This pinion drives the output gear of a 2 N·m servo, so it carries the heaviest tooth load in the train: 241 N at stall, from 0.64 N·m less friction.

Heights are from its lower end, z = 0, along its axis.
- It turns on a fixed, hardened 2.0 mm pin, greased, at up to 254 rpm. All tooth forces together press it sideways with 340 N.
- Output gear: 33 teeth, module 0.5, 20°, shifted inward by 0.42, at 10.75 mm centres, from z = 0.1 to 4.1.
- A steel wheel, 2.2 thick, sits on it from z = 4.5 to 6.7 and drives it. The wheel's bore will follow your design.
- Below, it rests on the end of another gear. Above, a bush face lies at z = 7.1; leave about 0.25 of end play.

Yearly need: 100,000.

At module 0.5, the centres leave 10 teeth. So few would be undercut; an outward shift of 0.42 prevents it and matches the output gear. The tip is then 6.4 across and the root about 4.2, which leaves a wall of 1.07 over the bore.

The material is 16MnCr5, turned from bar, reamed, hobbed, case-hardened and phosphated. The 2.03 bore runs along the full length of 6.85, so 340 N spreads to 340 / (2 × 6.85) = 25 MPa on the pin, on average.

For the wheel, the top 2.35 is turned down to 5.015 and hobbed in the same pass as the rest. The stubs left there key into the wheel, so the torque goes through flanks, and a light press on their tips only keeps it in place. The shoulder below sets the wheel's height.

CAD program (CadQuery, mm):

```python
"""Third pinion, drawn upside down: z = 0 is its upper end, which goes into the wheel. Names in _Z are heights in the servo."""

from math import acos, cos, pi, radians, sin, tan
import cadquery as cq

MESH_4 = (0.5, 10, 33)
PRESSURE_ANGLE = 20
SHIFT = 0.42  # pinions outward, wheels inward
BACKLASH = 0.02  # each gear; the train's teeth give 0.4 degrees at the servo's output shaft, and with the play on pins and journals 0.9
END_PLAY, FACE_GAP = 0.25, 0.4  # along each pin, and between wheels that overlap


def pinion_d(mesh):
    return round(mesh[0] * (mesh[1] + 2 + 2 * SHIFT) - 0.05, 1)


WHEEL_1_Z = 26.3
WHEEL_1_B = 1.0
WHEEL_2_Z = WHEEL_1_Z + WHEEL_1_B + FACE_GAP
WHEEL_2_B = 1.5
WHEEL_3_Z = 34.1
WHEEL_3_BORE = 5.0
PRESS = 0.015  # on the diameter: each pinion's stubbed teeth drive its wheel by their flanks, and their tips only hold it on
PINION_BORE = 2.03  # reamed and stopped off from the thin case, which moves it 0.002; too small for the shop to hone
UPPER_BUSH_Z = 36.7
PINION_3_Z = WHEEL_2_Z + WHEEL_2_B + FACE_GAP
PINION_3_L = UPPER_BUSH_Z - END_PLAY - PINION_3_Z
PINION_3_SEAT = PINION_3_Z + PINION_3_L - WHEEL_3_Z
GEAR_EDGE = 0.1


def polar(radius, angle):
    return radius * cos(angle), radius * sin(angle)


def teeth(module, count, shift, tip_d):
    """Section of an involute gear with one tooth on +X."""
    pressure = radians(PRESSURE_ANGLE)
    pitch_r = module * count / 2
    base_r, root_r, tip_r = pitch_r * cos(pressure), pitch_r + module * (shift - 1.25), tip_d / 2
    thickness = module * (pi / 2 + 2 * shift * tan(pressure)) - BACKLASH

    def half(radius):
        roll = acos(min(base_r / radius, 1))
        return thickness / 2 / pitch_r + tan(pressure) - pressure - tan(roll) + roll

    middle_r = (base_r + tip_r) / 2
    section = cq.Workplane("XY").moveTo(*polar(root_r, -half(root_r)))
    for k in range(count):
        middle, gap = 2 * pi * k / count, pi / count
        section = (
            section.lineTo(*polar(base_r, middle - half(base_r)))
            .threePointArc(polar(middle_r, middle - half(middle_r)), polar(tip_r, middle - half(tip_r)))
            .threePointArc(polar(tip_r, middle), polar(tip_r, middle + half(tip_r)))
            .threePointArc(polar(middle_r, middle + half(middle_r)), polar(base_r, middle + half(base_r)))
            .lineTo(*polar(root_r, middle + half(root_r)))
            .threePointArc(polar(root_r, middle + gap), polar(root_r, middle + 2 * gap - half(root_r)))
        )
    return section.close()


def pinion_teeth(mesh):
    return teeth(mesh[0], mesh[1], SHIFT, pinion_d(mesh) + 0.02)


def half_section(*points):
    """The section that a turned piece is revolved from, through (diameter, z)."""
    return cq.Workplane("XZ").polyline([(d / 2, z) for d, z in points]).close()


def pinion_outline(mesh, length, wheel_bore, seat_l):
    """Diameter and height along a pinion's blank, from the end that goes into its wheel."""
    seat_d, tip_d = wheel_bore + PRESS, pinion_d(mesh)
    return [(seat_d - 2 * GEAR_EDGE, 0), (seat_d, 1.5 * GEAR_EDGE), (seat_d, seat_l), (tip_d, seat_l), (tip_d, length - GEAR_EDGE), (tip_d - 2 * GEAR_EDGE, length)]


def stepped_pinion(mesh, length, wheel_bore, seat_l):
    """Hobbed from end to end; over the seat the teeth are stubs that key it into its wheel."""
    blank = half_section(
        (PINION_BORE, 0), *pinion_outline(mesh, length, wheel_bore, seat_l), (PINION_BORE, length)
    ).revolve(360, (0, 0, 0), (0, 1, 0))
    return blank.intersect(pinion_teeth(mesh).extrude(length), clean=True)


THIRD_PINION = (MESH_4, PINION_3_L, WHEEL_3_BORE, PINION_3_SEAT)

result = stepped_pinion(*THIRD_PINION)
```
